Hall sensors read a ring magnet at the rear end of a motor shaft. Design the piece that carries the magnet. Distances run forward from the shaft's end face.

- Shaft: 10 mm diameter, with a flat 4.0 mm from its axis that runs 15 mm from the end; M4 thread in the end, 10.5 deep.
- Magnet: ferrite ring, 50 outside, 36 bore, 4 thick, eight poles on its front face, which lies at 8 mm. It is bonded on.
- An encoder's fixed body begins at 9.5 mm.
- Behind the shaft's end 15 mm is free.
- The magnet must return to its angle within 2° either way after service, with no setting.
- 3,000 rpm, 110 °C; 1,500 a year.

The angle must come from the shaft, so the seat is D-shaped and fits one way only. Its flat stands 4.05 mm from the axis. The 0.05 mm of play lets the hub turn about 1° either way before the flat's edge, 3 mm out, touches.

I turn it from 11SMnPb30 bar and mill the seat. Steel also closes the magnet's flux behind it: a 3 mm disc backs the whole ring, and a 35.9 mm boss centres it with a 0.05 mm glue line.

An end mill can't leave sharp corners, so the flat runs out at both ends into round reliefs 3.2 mm wide, and the shaft's edges don't foul. The seat is 8 mm deep in a hub 12 mm long, which leaves a 4 mm floor for the M4 screw to clamp against the shaft's end. The front stays 1.5 mm clear of the encoder.

CAD program (build123d, mm):

```python
"""Target hub. Z runs forward from its rear face, so the shaft's end face lies at Z = 4."""

import math
from build123d import *

LEAD = 0.5  # lead-in chamfer
BOND = 0.05  # glue line
M4_CLEAR = 4.5
STUB_D = 10
FLAT_R = 4
TARGET_D, TARGET_BOSS, TARGET_T, TARGET_RING_T = 50, 36, 3, 4
TARGET_NECK_D, TARGET_NECK_L, TARGET_SEAT = 20, 5, 8
TARGET_FLAT, TARGET_RELIEF, TARGET_LEAD = FLAT_R + 0.05, 3.2, 2
TARGET_FLAT_W = 2 * math.sqrt((STUB_D / 2) ** 2 - TARGET_FLAT ** 2)
TARGET_L = TARGET_NECK_L + TARGET_T + TARGET_RING_T


def half_section(points):
    """A closed outline of (radius, z) points, to revolve about Z."""
    with BuildSketch(Plane.XZ) as section:
        Polygon(*points, align=None)
    return section.sketch


def target_outline():
    """The target hub's outside, from its rear face to its front face."""
    neck, boss, disc, shoulder = TARGET_NECK_D / 2, TARGET_BOSS / 2 - BOND, TARGET_D / 2, TARGET_NECK_L + TARGET_T
    return [(neck - LEAD, 0), (neck, LEAD), (neck, TARGET_NECK_L), (disc - LEAD, TARGET_NECK_L), (disc, TARGET_NECK_L + LEAD),
            (disc, shoulder), (boss, shoulder), (boss, TARGET_L - LEAD), (boss - LEAD, TARGET_L)]


mouth = STUB_D / 2 + LEAD
with BuildPart() as hub:
    revolve(half_section([(M4_CLEAR / 2, 0), *target_outline(), (mouth, TARGET_L), (mouth - TARGET_LEAD, TARGET_L - TARGET_LEAD), (M4_CLEAR / 2, TARGET_L - TARGET_LEAD)]), Axis.Z)
    # D-shaped seat, relieved at both ends of its flat
    with BuildSketch(Plane.XY.offset(TARGET_L)):
        Circle(STUB_D / 2)
        with Locations((TARGET_FLAT, 0)):
            Rectangle(STUB_D, STUB_D, align=(Align.MIN, Align.CENTER), mode=Mode.SUBTRACT)
        with Locations((TARGET_FLAT - TARGET_RELIEF / 2, 0)):
            SlotCenterToCenter(TARGET_FLAT_W, TARGET_RELIEF, rotation=90)
    extrude(amount=-TARGET_SEAT, mode=Mode.SUBTRACT)

result = hub.part
```
